The yoke is a robot's right shoulder: a servo in the hull lifts it, and it carries the servo that swings the arm. Datum: lift axis at the lift horn's face; u outward, f forward, z up.

- Horn: M3 thread in the centre, 7 deep; M2 threads 2 deep on a 12 mm circle.
- Bearing 17 × 26 × 5 at u 0 to 5; inner ring 19.9 outside. Fixed plate up to u 6.5.
- Hull opening: radius 31 up to u 17.
- Swing servo: case 38 × 20 × 23, top z 8, output at u 51, f 31. Its tail points inward, 50° from straight back. Screws from below, 24 behind the output, 13 apart. Its lead plugs into the case's front side, 23 behind the output and 10 above the bottom, and the plug stands 4.5 proud. The output end stays free below for the arm's lower bearing.
- Cover: sits at z 15.5, screwed from below at u 19.5, f ±8.
- Lift stall: 0.6 N·m.
- 20 a year.

One PETG print joins the trunnion to the servo's bed. It stands on its outer end so that the trunnion prints round, and a lathe then skims the trunnion for the bearing. The trunnion is printed at 17.6 mm, because a print at the finished 17 mm would leave the lathe nothing to skim. Its end chamfer is printed at 0.7 mm, of which turning leaves 0.4 mm to lead it into the bearing. The layers lie across the trunnion, but at stall its torsion is only 16 × 600 / (π × 17³) = 0.6 MPa, screw holes aside.

The trunnion is turned to 17 mm, with a 19.9 mm shoulder that touches only the bearing's inner ring. It bolts flat to the horn through 10 mm of plastic. An M3 × 16 screw clamps it. Two M2 screws, 6 mm off the axis, would carry 600 / 12 = 50 N each if friction gave nothing.

The body starts 2 mm outside the fixed plate. The servo slides into its bed lengthwise, from outboard and ahead, over a 4 mm floor and behind a 3 mm kerb at one side. The bed ends about 14 mm short of the output axis, which leaves the case free there for the lower bearing.

The part in CadQuery (millimetres):

```python
"""Right yoke. Against the brief's datum, x = u - 8.5 and y = -f; z is the same."""

import math
import cadquery as cq

SIDES = (1, -1)  # the +x and the -x side; the bow is at -y
LEAD = 0.4
BRIDGE = 0.4
PLAY = 0.3
M3_CLEAR = 3.4
M2_CLEAR = 2.5
M3_HEAD_ROOM = 6.4
M2_HEAD_ROOM = 4.8
BIG_BEARING = (17, 19.9, 26, 5)  # 6803: bore, inner ring, outside, width
SKIM = 0.6  # stock on the printed trunnion's diameter, which the lathe turns off
SERVO_TAIL = 28
SERVO_W = 20
SERVO_H = 23
SERVO_HOLES = [(-24, -6.5), (-24, 6.5)]
HORN_TOP = 2.5
HORN_PCD = 12
HORN_HOLE = 2.05
PLATE_IN = -11
BEARING_X = PLATE_IN + HORN_TOP
SWING_X, SWING_Y, SWING_TOP, SERVO_SPLAY = 42.5, -31, 8, 50
YOKE_PLAN = [(0, -17), (10, -19), (23, -31), (36, -17), (36, 6), (29, 13), (0, 13)]
YOKE_TOP, YOKE_FLOOR, YOKE_KERB, YOKE_SCREW_X = 15.5, 4, 3, 1.5
BED_FLARE = -19
YOKE_BOTTOM = SWING_TOP - SERVO_H - YOKE_FLOOR
CAP_AT = (18, 0)
CAP_SCREWS, CAP_CLAMP = [(-7, -8), (-7, 8)], 6

YOKE_CAP_SCREWS = [(CAP_AT[0] + x, CAP_AT[1] + y) for x, y in CAP_SCREWS]
YOKE_RING = [s * HORN_PCD / 2 for s in SIDES]  # heights of the two M2 screws beside the middle one


def make_right_yoke():
    side = SERVO_W / 2 + PLAY

    # The trunnion as printed; turned to the bearing's bore, it keeps a chamfer of LEAD
    trunnion = (
        cq.Workplane("YZ", origin=(BEARING_X, 0, 0))
        .circle((BIG_BEARING[0] + SKIM) / 2)
        .extrude(-BEARING_X)
        .faces("<X")
        .edges()
        .chamfer(LEAD + SKIM / 2)
    )
    shoulder = (
        cq.Workplane("YZ", origin=(BEARING_X + BIG_BEARING[3], 0, 0))
        .circle(BIG_BEARING[1] / 2)
        .extrude(-BEARING_X)
    )
    yoke = (
        cq.Workplane("XY", origin=(0, 0, YOKE_BOTTOM))
        .polyline(YOKE_PLAN)
        .close()
        .extrude(YOKE_TOP - YOKE_BOTTOM)
        .edges("|Z")
        .fillet(2)
        .union(shoulder)
        .union(trunnion)
    )

    # Bed of the swing servo, open to the front above a kerb
    bed = cq.Workplane(
        cq.Plane(cq.Location((SWING_X, SWING_Y, SWING_TOP - SERVO_H), (0, 0, SERVO_SPLAY - 90)))
    )
    length = SERVO_TAIL + PLAY
    yoke = yoke.cut(
        bed.center(-length, 0).box(length, 2 * side, 2 * SERVO_H, centered=(False, True, False))
    )
    yoke = yoke.cut(
        bed.center(-length, -SERVO_W)
        .box(length, SERVO_W, 2 * SERVO_H - YOKE_KERB, centered=False)
        .translate((0, 0, YOKE_KERB))
    )
    yoke = yoke.cut(bed.pushPoints(SERVO_HOLES).circle(M2_CLEAR / 2).extrude(-YOKE_FLOOR))
    mouth = side - BED_FLARE / 3
    yoke = yoke.cut(  # lead-in of the bed
        bed.polyline([(BED_FLARE, -side), (0, -mouth), (0, mouth), (BED_FLARE, side)])
        .close()
        .extrude(2 * SERVO_H)
    )

    # Three screws bolt the trunnion flat onto the horn; the floor of their pocket prints as crossed bridges
    yoke = yoke.cut(
        cq.Workplane("YZ", origin=(YOKE_SCREW_X, 0, 0))
        .rect(M3_HEAD_ROOM, HORN_PCD + M2_HEAD_ROOM)
        .extrude(SWING_X)
    )
    for z, d in ((0, M3_CLEAR), *((z, HORN_HOLE) for z in YOKE_RING)):
        width = d + PLAY / 2
        screw = cq.Workplane("YZ", origin=(YOKE_SCREW_X, 0, z))
        yoke = (
            yoke.cut(screw.rect(M3_HEAD_ROOM, width).extrude(-BRIDGE))
            .cut(screw.rect(width, width).extrude(-2 * BRIDGE))
            .cut(screw.circle(d / 2).extrude(BEARING_X - YOKE_SCREW_X))
        )

    yoke = yoke.cut(
        cq.Workplane("XY", origin=(0, 0, YOKE_TOP))
        .pushPoints(YOKE_CAP_SCREWS)
        .circle(M3_CLEAR / 2)
        .extrude(-CAP_CLAMP)
    )
    r = M3_HEAD_ROOM / 2
    t = r / math.sqrt(2)
    for x, y in YOKE_CAP_SCREWS:  # teardrops: these holes print lying
        yoke = yoke.cut(
            cq.Workplane("XY", origin=(x, y, YOKE_BOTTOM))
            .moveTo(-t, t)
            .lineTo(-2 * t, 0)
            .lineTo(-t, -t)
            .threePointArc((r, 0), (-t, t))
            .close()
            .extrude(YOKE_TOP - CAP_CLAMP - YOKE_BOTTOM)
        )
    return yoke


result = make_right_yoke()
```
